At the tip of each drone arm, two motors sit back to back, one above and one below. This part holds them on the arm.

Datum: where the shaft line crosses the arm's axis; x outward along the arm.
- Arm: carbon-fibre tube, 50 mm outside, ending at x = 57. Each flank has a 56 × 24 mm cable slot centred at x = −4; keep both open. Above and below, it has a 4.2 mm hole at x = 45.
- The shaft line leans 3.5° from square to the arm, its top toward the aircraft.
- Motor feet: four M4 screws each, at x = ±50, y = ±33, on faces 32 mm above and below the datum, square to the shaft line. Here x is measured from the shaft line, along the face. Between the feet, each motor's base is 68 mm across, with 14 mm wide arms out to the feet.
- Two guard halves, 81 mm inside radius, share M3 screws at x = 42, y = ±56. Their screw seats there are 4 mm apart.
- Load: 360 N lift together; up to 12 N m from one motor alone.
- Rain, fertiliser. 80,000 a year.

The motor faces lean against the tube, and cables leave at both sides. One die casting in A380 takes all that, with slides for the bore and the side windows. The bore and threads are then machined.

The body is a 57 mm sleeve, 114 mm long, bored to 50.3 mm. The 0.15 mm gap is for epoxy with glass beads, which keep carbon and aluminium apart so they don't corrode. The bond covers about 15,000 mm², so 360 N hardly loads it. An M4 screw above and below, at x = 45, fixes the angle on the tube while the glue cures and backs it up afterwards.

Eight slim posts carry the motor screws, tapped 11 mm deep. Ribs 4 mm thick tie them to the sleeve and take the motor's torque. Collars round the 57 × 25 mm windows stiffen their rims. They give back less than a quarter of the sideways stiffness lost there, but 12 N m stresses what is left to only about 3 MPa. Two 4 mm lugs fill the gap between the guard halves' screw seats.

The model, in CadQuery:

```python
"""Motor base."""

import cadquery as cq
from math import cos, radians, sin

LEAD_IN = 0.8  # chamfer at the mouth of sockets and seats
TAP_D, PITCH, TAP_DEPTH = 4, 0.7, 11
CLEAR = 3.4
ARM_D = 50
BOND = 0.3  # on the diameter; glass beads in the epoxy keep the carbon off the aluminium
POD_LEAN = 3.5
MOUNT_Z = 32
MOUNTS = [(x, y) for x in (-50, 50) for y in (-33, 33)]
SLEEVE_D, SLEEVE_HALF, SLEEVE_SCREW_X, SLEEVE_SCREW_Z = 57, 57, 45, 31
WIRE_SLOT, WIRE_SLOT_X, WIRE_COLLAR = (56, 24), -4, 29
GUARD_SCREWS = [(42, -56), (42, 56)]
LUG_HALF = 2


def lean(body):
    """Tilt a body from the level frame into the pod's."""
    return body.rotate((0, 0, 0), (0, 1, 0), -POD_LEAN)


def facing_z(s, z=0):
    return cq.Workplane(cq.Plane((0, 0, s * z), (1, 0, 0), (0, 0, s)))


def facing_y(s, y):
    return cq.Workplane(cq.Plane((WIRE_SLOT_X, y, 0), (1, 0, 0), (0, s, 0)))


# Sleeve, with the mount bosses, ribs and wire collars
base = cq.Workplane("YZ").workplane(offset=-SLEEVE_HALF).circle(SLEEVE_D / 2).extrude(2 * SLEEVE_HALF)
for s in (1, -1):
    shift = s * (MOUNT_Z - 6) * sin(radians(POD_LEAN))
    boss_points = [(x * cos(radians(POD_LEAN)) - shift, y) for x, y in MOUNTS]
    base = base.union(facing_z(s).pushPoints(boss_points).circle(9.2 / 2).extrude(MOUNT_Z + 5, taper=0.7))
    for x in (-50, 50):
        base = base.union(facing_z(s).center(x - s * 1.5, 0).rect(4, 66).extrude(24, taper=1))
    base = base.union(
        facing_y(s, s * 20).slot2D(WIRE_SLOT[0] + 6, WIRE_SLOT[1] + 6).extrude(WIRE_COLLAR - 20, taper=2)
    )

# Guard lugs
for x, y in GUARD_SCREWS:
    y0, y1 = y / 2.5, y * 1.12
    lug = (
        cq.Workplane("XY")
        .box(14, abs(y1 - y0), 2 * LUG_HALF)
        .edges("|Z")
        .fillet(3)
        .translate((x, (y0 + y1) / 2, 0))
    )
    base = base.union(lean(lug))

# Mount faces, square to the pod
base = base.intersect(lean(cq.Workplane("XY").box(300, 300, 2 * MOUNT_Z)))

# Sleeve screw bosses
for s in (1, -1):
    base = base.union(
        facing_z(s, 20).center(SLEEVE_SCREW_X, 0).circle(11 / 2).extrude(SLEEVE_SCREW_Z - 20, taper=3)
    )

# Bore for the arm, with its lead-ins
r = (ARM_D + BOND) / 2
bore = (
    cq.Workplane("XY")
    .polyline([
        (-SLEEVE_HALF, 0),
        (-SLEEVE_HALF, r + LEAD_IN),
        (-SLEEVE_HALF + LEAD_IN, r),
        (SLEEVE_HALF - LEAD_IN, r),
        (SLEEVE_HALF, r + LEAD_IN),
        (SLEEVE_HALF, 0),
    ])
    .close()
    .revolve(360, (0, 0, 0), (1, 0, 0))
)
base = base.cut(bore)

# Wire windows
for s in (1, -1):
    base = base.cut(
        facing_y(-s, s * 45).slot2D(WIRE_SLOT[0] + 2, WIRE_SLOT[1] + 2).extrude(30, taper=2)
    )

# Tapped mount holes; each ends in the drill's point
core, run_out = (TAP_D - PITCH) / 2, TAP_DEPTH + 3 * PITCH
tapped = (
    cq.Workplane("XZ")
    .polyline([
        (0, 1),
        (TAP_D / 2, 1),
        (TAP_D / 2, -TAP_DEPTH),
        (core, -TAP_DEPTH),
        (core, -run_out),
        (0, -run_out - 0.6 * core),
    ])
    .close()
    .revolve(360, (0, 0, 0), (0, 1, 0))
)
for x, y in MOUNTS:
    hole = tapped.translate((x, y, MOUNT_Z))
    base = base.cut(lean(hole)).cut(lean(hole.mirror("XY")))

# Guard screw holes
guard_holes = (
    cq.Workplane("XY")
    .workplane(offset=-LUG_HALF - 1)
    .pushPoints(GUARD_SCREWS)
    .circle(CLEAR / 2)
    .extrude(2 * LUG_HALF + 2)
)
base = base.cut(lean(guard_holes))

# Sleeve screw holes, tapped through into the bore
sleeve_holes = (
    cq.Workplane("XY")
    .workplane(offset=-SLEEVE_SCREW_Z - 1)
    .center(SLEEVE_SCREW_X, 0)
    .circle(TAP_D / 2)
    .extrude(2 * SLEEVE_SCREW_Z + 2)
)
base = base.cut(sleeve_holes)

result = base
```
